A mower's front wheels sit on one beam that rocks 8 degrees each way about a lengthwise pin. Take the wheels' common axis as datum. The pin's axis runs 53 mm above it, in a sleeve of 28 mm outside diameter that reaches from 90 mm ahead of the datum to 10 mm behind. Each wheel hangs on an upright plate, welded to the beam's end; the plates' inner faces are 427 mm apart, and each offers a face about 54 mm wide up to 60 mm above the datum. A fixed 25 mm frame tube crosses 81 mm above the datum and 19 mm behind it. Polyurethane buffers that the beam carries, 55 mm to each side of the middle, meet this tube at the ends of the swing; the beam itself must never touch it. In a hard turn one wheel brings 300 N upright, 277 mm from the middle, and 240 N sideways at the ground, 115 mm below the datum. We build 4,000 a year.

A straight beam over the wheel axis, at the pin's height, would clear the frame tube by only 4 mm when level and would hit it when rocking. So I crank the beam: its middle stands 33 mm ahead of the wheels at the pin's height, and its ends come back over the wheel axis, 38 mm above it, where the plates are wide enough.

One bent tube does this without joints. It is aluminium 6063, 35 x 4, bent soft at a radius of 70 mm, two diameters. The hard turn bends it with 300 x 222 + 240 x 168 N·mm = 107 N·m some 55 mm from the middle; over 2,719 mm³ that is 39 MPa.

A 28.2 mm hole through the middle takes the sleeve. It leaves just 3.4 mm of the tube's height above and below, so the beam needs plates welded across it there.

The model, in build123d:

```python
"""Axle beam. The origin is on the ground, midway between the mower's front and rear axles; x points to the mower's left, y rearward, z up. The front wheels' axis lies at y = -315, z = 115."""

from build123d import *

WHEELBASE = 630
FRONT_TRACK = 555
TYRE_D = 230
AXLE_Y, AXLE_Z = WHEELBASE / 2, TYRE_D / 2
AXLE_SHOULDER = -51.5
WASHER_T = 2.5
DROPOUT_T, DROPOUT_REACH, DROPOUT_FACE = 10, 38, AXLE_SHOULDER - WASHER_T
ROCK_Z = 168
BEAM_D = 35
BEAM_WALL = 4
BEAM_BEND_R = 70
BEAM_Y = -348
BEAM_KNEES = (58, 158)
SLEEVE_D = 28
Y = Vector(0, 1, 0)
CUTAWAY = Mode.SUBTRACT


def rod(a, b, d, d_end=None):
    a, b = Vector(a), Vector(b)
    plane = Plane(origin=a, z_dir=b - a)
    return Solid.make_cone(d / 2, d_end / 2, (b - a).length, plane) if d_end else Solid.make_cylinder(d / 2, (b - a).length, plane)


def bent(points, radius, d, wall=0):
    """Tube or rod bent through a list of corners."""
    points = [Vector(p) for p in points]
    with BuildPart(mode=Mode.PRIVATE) as tube:
        with BuildLine() as path:
            FilletPolyline(*points, radius=radius)
        with BuildSketch(Plane(origin=points[0], z_dir=points[1] - points[0])):
            Circle(d / 2)
            if wall:
                Circle(d / 2 - wall, mode=CUTAWAY)
        sweep(path=path.line)
    return tube.part.solid()


def bore(point, way, d, reach=45):
    """A hole or tube notch: its mouth, direction, diameter and depth."""
    way = Vector(way).normalized()
    return Vector(point) - way * reach, way, d, 2 * reach


def drill(holes):
    """Takes holes (mouth, direction, diameter, depth) out of the piece that is being built."""
    add([rod(at, Vector(at) + Vector(way) * depth, d) for at, way, d, depth in holes], mode=CUTAWAY)


def mirrored(points):
    return [*points, *((-x, y, z) for x, y, z in reversed(points))]


BEAM_END = FRONT_TRACK / 2 + DROPOUT_FACE - DROPOUT_T
BEAM_PATH = mirrored([(BEAM_END, -AXLE_Y, AXLE_Z + DROPOUT_REACH), (BEAM_KNEES[1], -AXLE_Y, AXLE_Z + DROPOUT_REACH), (BEAM_KNEES[0], BEAM_Y, ROCK_Z)])
BEAM_HOLES = [bore((0, BEAM_Y, ROCK_Z), Y, SLEEVE_D + 0.2, 19)]

with BuildPart() as p:
    add(bent(BEAM_PATH, BEAM_BEND_R, BEAM_D, BEAM_WALL))
    drill(BEAM_HOLES)

result = p.part
```
